A motor-driven carriage runs along a welded bed. If its limit switch fails, a urethane buffer at each corner of the bed must catch it. Design the piece that holds one buffer.

- Datum: the top edge of the bed's vertical end plate, 20 mm thick.
- The end plate has two M12 threads right through it, 18 and 42 mm below the datum, one above the other.
- The buffer's axis is level, 59 mm above the datum, in line with the threads. It faces inward over the end plate.
- The buffer is 50 mm in diameter and has an M10 stud 20 mm long.
- Load: 17 kN outward along the buffer's axis, with no permanent bend.
- The end plate continues well below the threads.
- Dusty workshop, indoors.
- 120 a year.

The buffer sits above its fixings, so the stop is a short cantilever that the load pries off the end plate. A flat plate on the outer face does this without a weld.

It is 50 wide, 135 high and 30 thick. At the upper screw the moment is 17 kN x 77 mm = 1.31 kN m. With the 13.5 hole taken out, the section modulus is 36.5 x 30² / 6 = 5475 mm³, which gives 239 MPa. S235 would yield, so I use S355.

The plate reaches 16 below the lower screw and tips about that edge. Sharing the load by distance, the upper screw sees 17 x 117 x 40 / (16² + 40²) = 43 kN, so both screws are class 12.9. The buffer's M10 thread is tapped straight into the plate, whose thickness takes the whole 20 stud.

The outline is plasma-cut, then drilled, tapped and painted.

The part in CadQuery (millimetres):

```python
"""End stop.

The plate lies with y up and its face on the end plate at z = 0. STOP_BOTTOM, STOP_SCREW_Z and BUFFER_Z are heights above the floor.
The datum, the end plate's top edge, is at height 550, which is y = -9.5 on the part.
"""

import cadquery as cq

CLEAR = {4: 4.5, 5: 5.5, 6: 6.6, 8: 9, 10: 11, 12: 13.5, 16: 17.5, 20: 22}  # ISO 273 clearance holes
STOP_W, STOP_H, STOP_T, STOP_BOTTOM = 50, 135, 30, 492
STOP_THREAD, STOP_SCREW_Z, BUFFER_Z = 12, (508, 532), 609
BUFFER_THREAD = 10

STOP_Z = STOP_BOTTOM + STOP_H / 2
corner = 3

result = (
    cq.Workplane("XY")
    .box(STOP_W, STOP_H, STOP_T, centered=(True, True, False))
    .edges("|Z")
    .fillet(corner)
    .faces(">Z")
    .workplane(origin=(0, 0, 0))
    .pushPoints([(0, z - STOP_Z) for z in STOP_SCREW_Z])
    .hole(CLEAR[STOP_THREAD])
    .faces(">Z")
    .workplane(origin=(0, 0, 0))
    .pushPoints([(0, BUFFER_Z - STOP_Z)])
    .hole(BUFFER_THREAD)
)
```
